- One of two hinge bearings that hold a swinging wire handle on a drawer's face plate.
- Wire: 3 mm diameter, its end lying horizontally along the face. It must turn freely with a little frost on it, and fall back by its own weight.
- Face plate: 0.8 mm stainless steel. Its back can be reached during assembly, but must end up flat, since it is then laid against a wall.
- Room: 5 mm in front of the face, so that the bearing stays inside the rack's frame; 15 mm along the wire, between a label holder and the handle's leg.
- The handle is bent in one piece, so the bearing has to go on over the wire.
- Load: 50 N straight out from the face.
- -86 °C to 121 °C steam; no lubricant.
- 8,000 a year.

Because the handle arrives in one piece, the bearing is an open loop that is pushed over the wire and closed by the face plate itself. It is cropped from 0.8 mm stainless 304 strip and formed on a multi-slide, which suits 8,000 small pieces a year.

The crown's inside radius is 1.8 mm, which gives the 3 mm wire 0.3 mm of play all round. The loop stands 4.4 mm off the face, within the 5 mm allowed.

The strip is 9 mm wide. Each leg narrows to a 5 mm tang, and the shoulders beside it rest on the face. They set the play, so it does not depend on the welder's hand. The tangs are 0.8 mm long, as the plate is thick, and are welded flush from behind. At 50 N, the two tangs of 4 mm² each see only about 6 MPa; the welds matter more.

The part in FreeCAD (millimetres):

```python
"""Clip. Loop over the wire, which runs along y. Its shoulders stand on the drawer's front at z = 0, and so set the pivot's play."""

import FreeCAD as App
import Part
from FreeCAD import Vector
from math import cos, radians, sin, tan

PLATE = 0.8
BEND_R = 0.8
WIRE = 3
PIVOT_PLAY = 0.3
CLIP_W = 9
LOOP_ANGLE = 55
LOOP_KNEE = 1
LOOP_R = WIRE / 2 + PIVOT_PLAY  # inside; also how far the pivot stands off the front
LOOP_PEAK = LOOP_R + LOOP_R / cos(radians(LOOP_ANGLE))  # where the flanks' inner faces would meet
LOOP_HALF = (LOOP_PEAK - LOOP_KNEE) / tan(radians(LOOP_ANGLE))  # inside, at the legs
TANG_W = 5


def loop(offset):
    """Solid block with the loop's outline, offset outwards from its inside."""
    y = -CLIP_W / 2
    half = LOOP_HALF + offset
    bend = 90 - LOOP_ANGLE
    knee_x = LOOP_HALF - BEND_R
    knee_z = LOOP_KNEE - BEND_R * tan(radians(bend / 2))

    def arc(x, z, radius, start, end):
        points = [
            Vector(x + radius * cos(radians(a)), y, z + radius * sin(radians(a)))
            for a in (start, (start + end) / 2, end)
        ]
        return Part.Arc(*points).toShape()

    right = arc(knee_x, knee_z, BEND_R + offset, 0, bend)
    top = arc(0, LOOP_R, LOOP_R + offset, bend, 180 - bend)
    left = arc(-knee_x, knee_z, BEND_R + offset, 180 - bend, 180)

    def line(start, end):
        return Part.LineSegment(start, end).toShape()

    foot_right = Vector(half, y, -PLATE)
    foot_left = Vector(-half, y, -PLATE)
    wire = Part.Wire([
        line(foot_right, right.Vertexes[0].Point),
        right,
        line(right.Vertexes[-1].Point, top.Vertexes[0].Point),
        top,
        line(top.Vertexes[-1].Point, left.Vertexes[0].Point),
        left,
        line(left.Vertexes[-1].Point, foot_left),
        line(foot_left, foot_right),
    ])
    return Part.Face(wire).extrude(Vector(0, CLIP_W, 0))


clip = loop(PLATE).cut(loop(0))

# Tangs, welded flush from behind the front
shoulder = (CLIP_W - TANG_W) / 2
for y in (-CLIP_W / 2, TANG_W / 2):
    clip = clip.cut(Part.makeBox(2 * CLIP_W, shoulder, PLATE, Vector(-CLIP_W, y, -PLATE)))

result = clip.removeSplitter()
Part.show(result)
```
